- Sits loose inside the mesh tube of a paint sprayer's filter and keeps it from collapsing.
- Mesh tube: 17 mm bore, 121.5 mm long, between two end stops 122 mm apart.
- In normal work, paint enters at one end of the tube and leaves outward through the mesh. When the operator lets off 207 bar, paint from the gun hose rushes back inward and presses the tube together.
- The paint comes through a 6 mm drilling and enters the tube by an 8 mm bore beside its axis. The core must not be tighter than the drilling, even if the paint meets only part of its section.
- Washed daily in water or solvent, pulled out and pushed back by hand.
- Yearly need: 8,000.

The tube needs support from inside, but paint must still run along it. A cross of two ribs does both: four edges stand close to the mesh tube, and four channels stay open between them. A solid rod would block the flow.

The ribs are 16.6 and 16.5 mm across in the 17 mm bore. The core slides in by hand, and the tube can give only about 0.2 mm before it rests on an edge. Each channel has about 41 mm², more than the 28 mm² of the 6 mm drilling. The length is that of the tube, 121.5 mm, so support goes from end to end.

Acetal stands up to water and common paint solvents and moulds well. Both ribs are about 2 mm thick, so they cool evenly. The mould parts along the middle of one rib, and the other tapers by 2° a side toward its edges, so a plain two-part mould without slides is enough.

The part in CadQuery (millimetres):

```python
"""Filter core."""

import cadquery as cq

FILTER_L = 121.5
FILTER_ID = 17

plate = (
    cq.Workplane("XZ", origin=(0, 0, FILTER_L / 2))
    .rect(FILTER_ID - 0.4, FILTER_L)
    .extrude(1, both=True, taper=2)
)
rib = (
    cq.Workplane("XZ", origin=(0, 0, FILTER_L / 2))
    .rect(2.2, FILTER_L)
    .extrude(FILTER_ID / 2 - 0.25, both=True, taper=2)
)

result = plate.union(rib)
```
